- Holds the rear of a carbide insert down on a lathe tool, with 400 N or more, and swings aside to free it.
- Heights are from the insert's top face, distances from the clamp screw's axis.
- Insert: hole centre at 13.2 mm; flat plateau 7.6 mm across round a 4.6 mm hole mouth. Its spare cutting edge, 5.1 mm from the hole's centre on the screw's side, must not be touched.
- Tool body: deck at −0.4 mm; counterbore 6.8 mm across, floor at −6 mm.
- Screw: M5 x 0.8 left-hand, threaded from +4.2 to −3.3 mm, pulling down with 2,900 N; its key enters from above.
- Room: 6 mm above the insert, 6.5 mm behind the axis at the deck.
- Hot chips, emulsion.
- Quantity: 3,000 a year.

The screw pulls between two supports, so their distances set the grip. The nose pad lies 9.3 to 10.3 mm ahead of the axis, mostly on the plateau and short of the spare edge. The heel is a small pad about 3.4 mm behind. The nose gets 2,900 × 3.4 / 13.2 = 750 N.

With the insert's top at its nominal height, the heel sits 0.05 mm clear when the nose lands, and the clamp then rocks back onto it. The rest of the skirt stays off the deck.

The finger arches 1.7 mm above the insert and is 3.1 mm thick. Beside the root it sees 750 × 5.0 / 9.9 = 380 MPa, before the notch effect. A 1.5 mm radius into the barrel eases the notch on this stretched side.

A 6.6 mm barrel in the counterbore takes side loads off the screw. It leaves only 0.8 mm of wall outside the thread.

Investment casting in 42CrMo4 gives the arch and taper directly. Barrel, heel and pad are milled, then the piece is tapped and hardened.

CAD program (build123d, mm):

```python
"""Clamp."""

from build123d import *

def polar(length, angle):
    return Vector(length, 0).rotate(Axis.Z, angle)


DECK = -0.4
THREAD_D = 5
BOSS_D, CLAMP_TOP, CLAMP_EDGE_R, COUNTERSINK_D = 8.2, 4.8, 0.6, 6.2
REACH, FINGER_TAPER, CROWN_R, ARCH = 10.3, 13, 4.2, 1.7
PAD_L, ARCH_R = 1, 1.5  # the pad ends short of the insert's spare cutting edge
BARREL_D = 6.6
BARREL_END = -4.5
LEAD_IN_D = 5.4
NOSE_LEAD = 0.05  # the nose lands first; the clamp then rocks back onto its heel
HEEL = DECK + NOSE_LEAD
HEEL_RELIEF_W, SKIRT_GAP = 3, 0.3
ROOT_RELIEF_W, ROOT_R, ROOT_STOCK = 4, 1.5, 0.5  # the finger's underside blends into the barrel
HEEL_RELIEFS = [(ARCH, 90, ROOT_RELIEF_W, ROOT_R), (HEEL + SKIRT_GAP, 135, HEEL_RELIEF_W, 0)]


def finger(stock=0):
    """The clamp's top: boss and arched finger, with metal for the root's radius. As cast it has stock under the nose pad."""
    root = polar(BOSS_D / 2, 90 - FINGER_TAPER)
    end = root + polar(REACH, -FINGER_TAPER)
    with BuildPart() as top:
        with BuildSketch(Plane.XY.offset(-stock)) as plan:
            Circle(BOSS_D / 2)
            Polygon((root.X, -root.Y), (end.X, -end.Y), end, root, align=None)
        extrude(amount=REACH)
        with BuildSketch(Plane.XZ) as side:
            Polygon((-BOSS_D, ARCH), (REACH - PAD_L, ARCH), (REACH - PAD_L, -stock), (REACH, -stock), (REACH, CLAMP_TOP), (-BOSS_D, CLAMP_TOP), align=None)
            fillet(side.vertices().sort_by_distance((REACH, CLAMP_TOP))[0], CROWN_R)
            fillet(side.vertices().sort_by_distance((REACH - PAD_L, ARCH))[0], ARCH_R)
        extrude(amount=BOSS_D, both=True, mode=Mode.INTERSECT)
        fillet(top.edges().group_by(Axis.Z)[-1].filter_by(GeomType.CIRCLE), CLAMP_EDGE_R)
        with BuildSketch(Plane.XY.offset(ARCH)):
            add(plan.sketch_local)
            Circle((BARREL_D + ROOT_RELIEF_W) / 2, mode=Mode.INTERSECT)
        extrude(amount=-ROOT_STOCK)
    return top.part


with BuildPart() as clamp:
    add(finger())
    with BuildSketch(Plane.XY.offset(ARCH)):
        Circle(BARREL_D / 2)
    extrude(amount=BARREL_END - ARCH)
    # The back half of the boss goes on down as a skirt. Only a pad at its very rear, the heel, reaches the deck.
    with BuildSketch(Plane.XY.offset(ARCH)):
        Circle(BOSS_D / 2)
    extrude(amount=HEEL - ARCH)
    for top, angle, width, radius in HEEL_RELIEFS:
        with BuildPart(mode=Mode.SUBTRACT) as relief:
            with BuildSketch(Plane.XY.offset(top)):
                with BuildLine(mode=Mode.PRIVATE) as front:
                    CenterArc((0, 0), (BARREL_D + width) / 2, -angle, 2 * angle)
                SlotArc(front.wire(), width)
            extrude(amount=HEEL - top)
            if radius:
                fillet(relief.edges().group_by(Axis.Z)[-1], radius)
    with Locations((0, 0, CLAMP_TOP)):
        CounterSinkHole(THREAD_D / 2, COUNTERSINK_D / 2, counter_sink_angle=90)  # left-hand thread
    chamfer(clamp.edges().group_by(Axis.Z)[0].sort_by(SortBy.RADIUS)[0], (LEAD_IN_D - THREAD_D) / 2)

result = clamp.part
```
